- Closes the chamber of a beamsplitter in a fluorescence reader. Room light must stay out, and light from a 10 mW laser must stay in.
- Datum: centre of the chamber's opening, on the flat front of an aluminium block.
- The opening measures 30 x 30 mm over its corner reliefs.
- M3 threads, 8 deep, at (-16, -20) and (16, 20).
- The block's face ends 22 to the left of the datum and 30 below it; an adjusting screw 32 above it must stay reachable.
- The beamsplitter is held by other means and sits 5.5 behind the face.
- No load but its screws. Removed only for service.
- 300 needed yearly.

Only a flat, opaque lid is needed, so this is 2 mm aluminium sheet, laser cut, tumbled to take off the burrs and anodised black to absorb stray light.

At 42 x 50 mm it laps the opening by 6 mm at the sides and 10 mm above and below. Light would have to creep along a flat metal joint of that length. It stays 1 mm inside the block's left edge and ends 7 mm below the centre of the adjusting screw.

Two 3.4 mm holes match the threads on the diagonal, which clamps both halves of the plate with two screws. The corners are rounded to 3 mm.

The part in CadQuery (millimetres):

```python
"""Optics cover."""

import cadquery as cq

SIDES = (-1, 1)
CLEAR = {2: 2.4, 2.5: 2.9, 3: 3.4, 4: 4.5, 5: 5.5, 6: 6.6}  # clearance holes

SHEET = 2
HATCH_BOLTS = [(s * 16, s * 20) for s in SIDES]

cover = (
    cq.Workplane("XY")
    .box(42, 50, SHEET, centered=(True, True, False))
    .edges("|Z")
    .fillet(3)
    .faces(">Z")
    .workplane(origin=(0, 0, SHEET))
    .pushPoints(HATCH_BOLTS)
    .hole(CLEAR[3])
)

result = cover
```
